At a robot's shoulder, cables pass through the hub of the upper arm while the arm swings 235°. The hub is machined aluminium with sharp edges, and the wires must not chafe on it.

- Hub bore Ø56, 25 mm long, open at both ends.
- The hub's outer end face is flat out to Ø64. A bearing of 65 mm bore sits round the hub and must come off over the end.
- Two bundles of loose wires, 8.4 and 7.3 mm across, run through and bend away at both ends.
- They rub and twist at every swing, lightly greased.
- The lining must stay put without tools or screws.
- 1,500 a year.

Wires that rub for years want a smooth, slippery plastic, so the bush is acetal, turned from tube. At 1,500 a year that needs no mould.

The wall is 2 mm, which leaves a bore of 52 mm for the bundles to move in. Outside it measures 56.08, so it presses into the hub with 0.08 mm of grip; the last millimetre tapers to start it.

That grip alone is too little to keep it there. Across Ø56, acetal shrinks about 0.005 mm more than aluminium for each degree, so 16 °C of cooling uses it up and a plain bush could work its way out. A lip of Ø57 at the inner end, 1.5 mm long with a tapered front, therefore snaps behind the hub's inner edge. On its way through the bore it is squeezed by 1 mm, or 1.8 %, which acetal springs back from. It sits 0.5 mm clear of the edge so that it gets past, and a liner that has come loose in the cold can shift no further than that.

A collar of Ø61, 1.5 mm thick, stops it at the hub's outer face and covers that edge. The other end stands 2 mm out of the hub, and its lip covers the inner edge. The collar is smaller than the bearing's bore, so the bearing still comes off.

Both mouths are opened out where the wires bend away: to Ø56 at the collar and to Ø53.6 at the inner end.

The part in OpenSCAD (millimetres):

```openscad
// Shoulder liner. It lies along y: the hub's outer face is at y = -80, and the liner's inner end at y = -53.

$fn = 180;

COLUMN_GAP = 70;
BEARING_WIDTH = 10;  // 6813, ISO 15
HUB_BORE = 53;
ARM_PAD = -55;
LINER_WALL = 2;
LINER_COLLAR = [61, 1.5];  // the harness turns in these bushes
LINER_LIP = [57, 1.5];  // snaps behind the hub's inner edge, since cold uses up the grip

mouth = -COLUMN_GAP - BEARING_WIDTH;
floor_y = ARM_PAD + 1;

// A revolve about y of [diameter, place along the axis] points.
module turned(profile) {
    rotate([-90, 0, 0])
        rotate_extrude()
            polygon([for (p = profile) [p[0] / 2, p[1]]]);
}

module liner() {
    hub_d = HUB_BORE + 3;
    d = hub_d + 0.08;
    bore = hub_d - 2 * LINER_WALL;
    collar = LINER_COLLAR[0];
    lip = LINER_LIP[0];
    start = mouth - LINER_COLLAR[1];
    end = floor_y + 1;

    turned([
        // outside
        [collar, start],
        [collar, mouth],
        [d, mouth],
        [d, end - LINER_LIP[1]],
        [lip, end - LINER_LIP[1]],
        [lip, end - 1],
        [d - 0.6, end],
        // inside
        [bore + 1.6, end],
        [bore, end - 2],
        [bore, start + 2],
        [bore + 1.2, start + 0.6],
        [bore + 4, start]
    ]);
}

liner();
```
